A motor's brake coil must meet its socket blind: the socket's two pins come down into contacts that this block holds. Origin midway between the pins, on the contacts' seat; y toward the shaft end, z up.
- Pins: 1 mm, at x=±1.25, 24 V, 0.42 A.
- Contacts, bought: 1.6 mm round, 4.5 mm long, with a 2.2 mm mouth that rests on z=0.
- Magnet body: a slot 7.1 mm wide, from y=-2.6 to y=-22.1, takes the block.
- Coil former: lies below z=-6.25.
- Armature: y=-2.5 to 2.3, below z=-5.8 and beyond x=±4, with a 1 mm radius in the corners between, moves 0.12 mm along y and must never touch.
- Housing wall: above z=0.7.
- Coil ends: two 0.6 mm sleeved leads at z=-4, along y, soldered to the contacts' tails.
- The motor's frame may reach 111 °C. 20,000 a year.

The contacts need an insulating holder that stays true in a hot motor, so the block is moulded in PBT-GF30.

It is 7 mm wide and 23.9 mm long. Most of that length lies in the magnet body's slot, where it is glued, because the contacts themselves stand ahead of the slot, over the armature. The nose there is cut back by 0.9 mm underneath, which leaves 0.5 mm to the armature below it, and 0.3 mm at the rounded corners. The cut runs on to y=-3.1, 0.5 mm into the slot. If it ended at the slot's mouth, at y=-2.6, the armature, when drawn in, would come to that same plane and touch the block's side walls, which reach 0.4 mm below its edge. As it is, 0.5 mm is left there too.

Two 1.7 mm holes take the contacts. Their mouths rest on the top face, so the push of the pins goes into the block and not into the solder. The roof is 3.2 mm thick at the holes, and 1.3 mm of each contact stands out below for soldering.

From there an open channel, 4.8 mm wide, leads the coil's ends back under a 1 mm roof. It is open downward, so the mould needs no slide.

The part in build123d (millimetres):

```python
"""Terminal block. It lies on the bobbin's rims in the magnet body's slot, and holds two contact clips under the brake socket's pins. z = 0 is its top, between the clips."""

from build123d import *

LEAD_IN = 0.5
SLIP = 0.1
FINE_DRAFT = 0.6
BRAKE_L = 28
FLOOR_Z = 127
POLE_Z = FLOOR_Z - BRAKE_L
GROOVE_DEPTH = 19.5
BLOCK_Z = 94.6
BLOCK_W = 7
BLOCK_H = 6.2
BLOCK_WALL = 1
BLOCK_NOSE = 3.2
BLOCK_STEP = 0.9
BLOCK_ROOM = 0.5
CLIP_D = 1.6
BRAKE_AT = (5, 96.4)
BRAKE_PITCH = 2.5
PIN_PLAY = 0.1


def row_of(count, pitch, y=0):
    return [((k - (count - 1) / 2) * pitch, y) for k in range(count)]


def level(z):
    return Plane.XY.offset(z)


def discs(d, spots, plane=Plane.XY):
    with BuildSketch(plane) as sketch:
        with Locations(*spots):
            Circle(d / 2)
    return sketch.sketch


def pad(size, radius, plane=Plane.XY, spots=((0, 0),)):
    with BuildSketch(plane) as sketch:
        with Locations(*spots):
            RectangleRounded(size[0], size[1], radius)
    return sketch.sketch


BRAKE_PIN_SPOTS = row_of(2, BRAKE_PITCH)
BLOCK_L = POLE_Z + GROOVE_DEPTH - BLOCK_Z


def block_channel():
    """The terminal block's open side, for the coil's ends and the clips' tails."""
    nose = BRAKE_AT[1] - BLOCK_Z
    with BuildPart() as channel:
        for start, roof in ((BLOCK_WALL - SLIP, BLOCK_NOSE), (2 * nose, BLOCK_WALL)):
            length = BLOCK_L - BLOCK_WALL - start
            extrude(pad((BLOCK_W - 2 * (BLOCK_WALL + SLIP), length), LEAD_IN, level(-BLOCK_H), [(0, nose - start - length / 2)]), BLOCK_H - roof, taper=FINE_DRAFT)
    return channel.part


nose = BRAKE_AT[1] - BLOCK_Z
with BuildPart() as block:
    extrude(pad((BLOCK_W, BLOCK_L), LEAD_IN, spots=[(0, nose - BLOCK_L / 2)]), -BLOCK_H, taper=FINE_DRAFT)
    add(block_channel(), mode=Mode.SUBTRACT)
    # Its nose clears the armature, and the cut runs on into the slot to clear it when drawn in
    with Locations((0, BRAKE_AT[1] - POLE_Z - BLOCK_ROOM, -BLOCK_H)):
        Box(BLOCK_W, BLOCK_L, BLOCK_STEP, align=(Align.CENTER, Align.MIN, Align.MIN), mode=Mode.SUBTRACT)
    extrude(discs(CLIP_D + PIN_PLAY, BRAKE_PIN_SPOTS), -BLOCK_NOSE, mode=Mode.SUBTRACT)

result = block.part
```
